- Joins the end of a horizontal rail to a rear post of a seabed instrument's cage. The rail steadies a battery, and one joint may take 40 N sideways.
- Post: 30 mm tube, running through without a break.
- Rail: 30 mm tube at right angles to it, ending 22 mm from the post's axis.
- Rivets are 4 mm blind. At the rail's level the post has two holes, one facing away from the rail and one facing the rear. The rail has one, facing the rear, 50 mm from the post's axis.
- The same part should fit the left and the right post.
- Lives in seawater; 6 a year.

Two crossing sockets with thin walls would need a mould or much milling. At six a year the tee is printed in PA12, which seawater does not corrode.

The bores are 30.4 mm, so the tubes slide in with 0.4 mm of play, and each mouth has a lead-in. The post's sleeve is 56 mm long. The rail's socket reaches 80 mm from the post's axis and holds 58 mm of tube. It stops 22 mm from that axis, which leaves 6.8 mm of material between the two bores and sets the rail's end.

The rail's socket is 36 mm across, with a 2.8 mm wall. Flat seats 17.5 mm from the tubes' axes let the rivet heads sit square, with 2.3 mm of plastic under them. The shape is the same above and below the rail, so turning it over fits it to the other post.

The part in CadQuery (millimetres):

```python
"""Rail tee."""

import cadquery as cq

SOCKET_BORE = 30.4
SOCKET_L = 80
TUBE_STOP = 22
SOCKET_RIVET_AT = 50
RIVET_D = 4
TEE_D = 36
TEE_L = 56
TEE_SEAT_R = 17.5


def rivet_seats(plane, points):
    """Spot faces and holes for the blind rivets."""
    seats = plane.pushPoints(points)
    spots = seats.circle(4.6).extrude(-4, combine=False)
    holes = seats.circle((RIVET_D + 0.3) / 2).extrude(7, combine=False)
    return spots.union(holes)


tee = (
    cq.Workplane("XY")
    .circle(TEE_D / 2 + 0.5)
    .extrude(TEE_L / 2, both=True)
    .rotate((0, 0, 0), (0, 0, 1), 225)
)
tee = tee.union(cq.Workplane("ZY").circle(TEE_D / 2).extrude(-SOCKET_L))

# socket bores, with a lead-in at each mouth
tee = tee.cut(
    cq.Workplane("ZY", origin=(SOCKET_L, 0, 0)).circle(SOCKET_BORE / 2).extrude(SOCKET_L - TUBE_STOP)
)
tee = tee.cut(cq.Workplane("XY").circle(SOCKET_BORE / 2).extrude(TEE_L / 2, both=True))
tee = (
    tee.faces(">X or >Z or <Z")
    .edges(cq.selectors.RadiusNthSelector(0))
    .chamfer(1)
)

tee = tee.cut(rivet_seats(cq.Workplane("YZ", origin=(-TEE_SEAT_R, 0, 0)), [(0, 0)]))
tee = tee.cut(
    rivet_seats(cq.Workplane("XZ", origin=(0, TEE_SEAT_R, 0)), [(0, 0), (SOCKET_RIVET_AT, 0)])
)

result = tee
```
